This hook holds a glider to its winch line and must let go under full load. The line ends in a steel ring, 6 mm wire and 26 mm bore, pulling 1.8 kN at every stroke and 2.7 kN at most.

The hook turns on a 10 mm load pin in a slot 8.4 mm wide. Seen from that pin, with the line pulling straight down:
- the line's axis lies 12 mm to the left;
- a latch shaft of 8 mm diameter has its axis 12 mm to the left and 36 mm up. It is cut to half in the middle and frees the hook when it turns by 90°.

The latch should see about a third of the pull, since a small servo turns it. Once free, the hook can swing 55°, and the ring must slide off by itself. It works outdoors, and three a year are needed.

The hook is a lever with hard contacts at both ends. I cut it by laser from 8 mm wear plate of 450 HB, which resists the ring and the latch without heat treatment, and blacken it. Rolled plate of this size can measure more than 8.4 mm and would then jam in the slot, so where it is thicker than 8 mm its faces are ground down to that before blackening. The black layer alone hardly stops rust outdoors, so the hook is kept oiled.

The ring bears 12 mm from the pin, and the tail meets the latch at an effective 34 mm. So 1.8 kN becomes 630 N. The tail's end is bevelled by 25°, so that it rests on the round of the shaft.

The finger reaches 18 mm from the pin, through the ring. It thickens toward the hub to about 8 mm, and at 2.7 kN bending there is about 175 MPa. Its upper edges are rounded to 3 mm, so the ring lies on no corner. At 55° the finger is steep enough for the ring to slide off.

The hub is 17 mm across, which leaves 3.5 mm round the reamed bore. Both mouths of the bore are chamfered for the pin.

The part in FreeCAD (millimetres):

```python
"""Release hook."""

import math
import FreeCAD as App
import Part
from FreeCAD import Vector

LEAD_IN = 0.5
HOOK = 8
HOOK_HUB = 8.5
HOOK_LEVER = 12
HOOK_TAIL = 36
HOOK_SEAT, HOOK_FINGER, HOOK_ROUND, HOOK_FLANK, HOOK_BACK, SEAR_BITE = 5, 18, 3, 76, 86, 25  # the last three are angles
RELEASE_D = 8
CELL_D = 10

ALONG_Y = Vector(0, 1, 0)


def bore(d, length):
    """A through hole along y about its middle, with a lead-in at each mouth."""
    start, end = Vector(0, -length / 2, 0), Vector(0, length / 2, 0)
    return [
        Part.makeCylinder(d / 2, length, start, ALONG_Y),
        Part.makeCone(d / 2 + LEAD_IN, d / 2, LEAD_IN, start, ALONG_Y),
        Part.makeCone(d / 2, d / 2 + LEAD_IN, LEAD_IN, end - ALONG_Y * LEAD_IN, ALONG_Y),
    ]


def on_hook(radius, angle):
    """About the hook's pin, from the finger toward the tail."""
    return Vector(-radius * math.cos(math.radians(angle)), 0, radius * math.sin(math.radians(angle)))


SEAR_ANGLE, SEAR_REACH = math.degrees(math.atan2(HOOK_TAIL, HOOK_LEVER)), math.hypot(HOOK_TAIL, HOOK_LEVER)
TAIL_BACK = (on_hook(HOOK_HUB, HOOK_BACK + 80), on_hook(SEAR_REACH - 0.5, HOOK_BACK))


def hook_face():
    """A bell crank: the finger lies through the ring, and the tail's bevel on the round of the sear."""
    bite = on_hook(SEAR_REACH, SEAR_ANGLE) + on_hook(RELEASE_D / 2 + 0.1, SEAR_ANGLE + 90 + SEAR_BITE)
    finger = [
        Vector(0, 0, -HOOK_SEAT),
        Vector(-HOOK_FINGER, 0, -HOOK_SEAT),
        Vector(-HOOK_FINGER, 0, -2 * HOOK_SEAT),
        Vector(-HOOK_HUB, 0, -HOOK_SEAT - HOOK_HUB),
    ]
    points = [
        *finger,
        on_hook(HOOK_HUB, -120),
        *TAIL_BACK,
        bite + on_hook(1.2, SEAR_ANGLE + SEAR_BITE),
        bite - on_hook(2.8, SEAR_ANGLE + SEAR_BITE),
        on_hook(SEAR_REACH - 8, HOOK_FLANK),
        Vector(0, 0, 0),
    ]
    return Part.Face(Part.makePolygon(points + points[:1]))


ROUND_PILOT, ROUND_END = 1, 0.5 - HOOK_LEVER  # of the cutter that rounds the finger: its pilot's radius, and where it stops


def finger_round():
    """What rounds one edge of the finger, so that the ring bears on no corner."""
    center = Vector(ROUND_END, HOOK / 2, ROUND_PILOT - HOOK_SEAT)

    def at(radius, depth):
        return center + Vector(0, -depth, -radius)

    outer = ROUND_PILOT + HOOK_ROUND
    diagonal = HOOK_ROUND * math.sqrt(0.5)
    sides = Part.makePolygon([at(ROUND_PILOT, HOOK_ROUND), at(0, HOOK_ROUND), at(0, 0), at(outer, 0)])
    arc = Part.Arc(at(outer, 0), at(outer - diagonal, HOOK_ROUND - diagonal), at(ROUND_PILOT, HOOK_ROUND))
    half = Part.Face(Part.Wire(sides.Edges + [arc.toShape()]))
    run_out = half.revolve(center, Vector(0, -1, 0), 180)
    return run_out.fuse(half.extrude(Vector(-HOOK_FINGER, 0, 0))).removeSplitter()


hook = hook_face().translated(Vector(0, -HOOK / 2, 0)).extrude(Vector(0, HOOK, 0))
hub = Part.makeCylinder(HOOK_HUB, HOOK, Vector(0, -HOOK / 2, 0), ALONG_Y)
hook = hook.fuse(hub).removeSplitter()
for tool in bore(CELL_D, HOOK):
    hook = hook.cut(tool)
cutter = finger_round()
hook = hook.cut(cutter)
hook = hook.cut(cutter.mirror(Vector(0, 0, 0), ALONG_Y))

result = hook.removeSplitter()
Part.show(result)
```
